- Needed: 600 a year, to cover the long side of a delivery cart's lower frame, where shins and crates knock against it.
- Datum: x from the cart's middle, y from mid-length, z from the floor.
- Frame: side face at x = 285, deck surface at z = 342, the edge between them rounded to 7 mm, ends at y = ±515, where end caps begin.
- Fixing: four M5 threads, ending at x = 307, at y = ±115 and ±345, z = 290.
- Posts rise from the frame at y = 428 to 512 at both ends, out to x = 304, from z = 245 up. Their covers stand at deck level.
- Room: out to x = 315. Below, the wheel units reach x = 322 up to z = 203, and x = 307 up to z = 226.
- It comes off for access to fuses, so hands meet its edges.

Long, thin and straight, this is a folded sheet: 2 mm 5052, cut by laser, bent twice and powder coated. It is 1029 long, which leaves 0.5 mm to the cap at each end.

The upper flange lies level with the deck and stops 0.5 mm short of the plane of the frame's side. As the frame's edge is round, the groove between them is 7.5 mm wide at deck level and 2 mm at its narrowest. The face stands at x = 309 and runs down to z = 235, 9 mm above the wheel units. A lip 18 wide turns in along the bottom, so the long lower edge is stiff and no cut edge points at a shin. The bends are 4 mm inside and 6 outside, soft to the touch.

At both ends the upper flange is cut away from y = 427.5 outward, so the posts pass behind the face. Four 5.5 mm holes take the screws. The sheet is too long to tumble, so a router breaks the edges of flanges and ends.

The part in CadQuery (millimetres):

```python
"""Side skirt."""

import cadquery as cq

THIN = 2
SEAM = 0.5  # between covers
FRAME_X, FRAME_Y = 285, 515  # the frame's side and end faces
DECK_Z = 342
POST_Y = 470
POST_W = 84
SIDE_X = 309
SKIRT_LOW, SKIRT_R, SKIRT_LIP = 235, 4, 18
SKIRT_SCREW_Z, SIDE_SCREW_YS = 290, (-345, -115, 115, 345)
CLEAR = {3: 3.4, 4: 4.5, 5: 5.5, 6: 6.6, 8: 9}
SIDES = (-1, 1)

outer_r = SKIRT_R + THIN
skirt = (
    cq.Workplane("XZ")
    .moveTo(FRAME_X + SEAM, DECK_Z)
    .lineTo(SIDE_X - outer_r, DECK_Z)
    .tangentArcPoint((outer_r, -outer_r))
    .lineTo(SIDE_X, SKIRT_LOW + outer_r)
    .tangentArcPoint((-outer_r, -outer_r))
    .lineTo(SIDE_X - SKIRT_LIP, SKIRT_LOW)
    .lineTo(SIDE_X - SKIRT_LIP, SKIRT_LOW + THIN)
    .lineTo(SIDE_X - outer_r, SKIRT_LOW + THIN)
    .tangentArcPoint((SKIRT_R, SKIRT_R))
    .lineTo(SIDE_X - THIN, DECK_Z - outer_r)
    .tangentArcPoint((-SKIRT_R, SKIRT_R))
    .lineTo(FRAME_X + SEAM, DECK_Z - THIN)
    .close()
    .extrude(FRAME_Y - SEAM, both=True)
)

post_notches = (
    cq.Workplane("XY", origin=(SIDE_X, 0, DECK_Z))
    .pushPoints([(0, end * (POST_Y + POST_W / 2 - 0.5)) for end in SIDES])
    .box(POST_W, 2 * POST_W, 2 * (SKIRT_R + THIN))
)
screw_holes = (
    cq.Workplane("YZ", origin=(SIDE_X, 0, 0))
    .pushPoints([(y, SKIRT_SCREW_Z) for y in SIDE_SCREW_YS])
    .circle(CLEAR[5] / 2)
    .extrude(-THIN)
)

result = skirt.cut(post_notches).cut(screw_holes)
```
